Needed: the pin on which a display's clamp strap swings. Take the middle of the hinge as datum, X along the pin.

The plastic fork has outer faces at X ±9 and a slot 9.4 mm wide. Its hole is 2.65 mm in diameter from the +X side to X -7.9, and 2.15 mm from there outward. The strap's knuckle, 8.9 mm wide in glass-filled nylon, fills the slot and has a 2.5 mm hole.

The pin goes in from +X in one push, must not be able to pass right through, should end within 0.5 mm of the fork's faces, and must never work loose. It should turn with the strap, so that the fork feels no press fit. The closed clamp loads it with up to 700 N across its axis, from knuckle to both ears. Rain and road salt reach it. We use 100,000 a year.

Bending decides the material. With the force spread evenly, each ear takes 350 N at 4.6 mm from the middle of its half of the knuckle: 1,610 N mm on a 2.5 mm pin, or about 1,050 MPa. Soft stainless steel would bend, so the pin is 420 stainless steel, hardened. Road salt is its weak side: hardened 420 pits in it, and under the clamp's steady load a pit can start a crack. The pins are passivated after hardening, and samples should stand clamped in salt spray before the material is settled.

It is 18 mm long, flush with the fork. The wire is cut to about 17.4 mm, and one heading blow squeezes its end out into a nose 2 mm in diameter and 1.3 mm long; the shoulder behind it would meet the step in the hole about 0.3 mm beyond flush, so the pin can't be pressed through.

The middle 6 mm is knurled to 2.58 mm. That passes the first ear's 2.65 mm hole freely and bites only in the knuckle, so the pin turns with the strap. Both ends are chamfered by 0.2 mm to enter cleanly. The knurl's strain on the knuckle should be checked on samples.

The model, in CadQuery:

```python
"""Hinge pin, centred on the hinge's middle; its Z is the hinge's X."""

import cadquery as cq

CLAMP_W = 18
PIN_NOSE_D = 2
PIN_D = 2.5
PIN_NOSE_L = 1.3
PIN_KNURL = 6
PIN_TIGHT = 0.08
PIN_CHAMFER = 0.2


def pin_profile():
    """Radius and height from the nose, at -Z, to the tail; the knurl is in the middle."""
    r, nose, knurl, end, c = PIN_D / 2, PIN_NOSE_D / 2, (PIN_D + PIN_TIGHT) / 2, CLAMP_W / 2, PIN_CHAMFER
    return [(0, -end), (nose - c, -end), (nose, c - end), (nose, PIN_NOSE_L - end), (r, PIN_NOSE_L + c - end),
            (r, -PIN_KNURL / 2 - c), (knurl, -PIN_KNURL / 2), (knurl, PIN_KNURL / 2), (r, PIN_KNURL / 2 + c), (r, end - c), (r - c, end), (0, end)]


# It grips in the strap's knuckle and turns free in the fork; the knurl's teeth are drawn plain
result = cq.Workplane("XZ").polyline(pin_profile()).close().revolve(360, (0, 0, 0), (0, 1, 0))
```
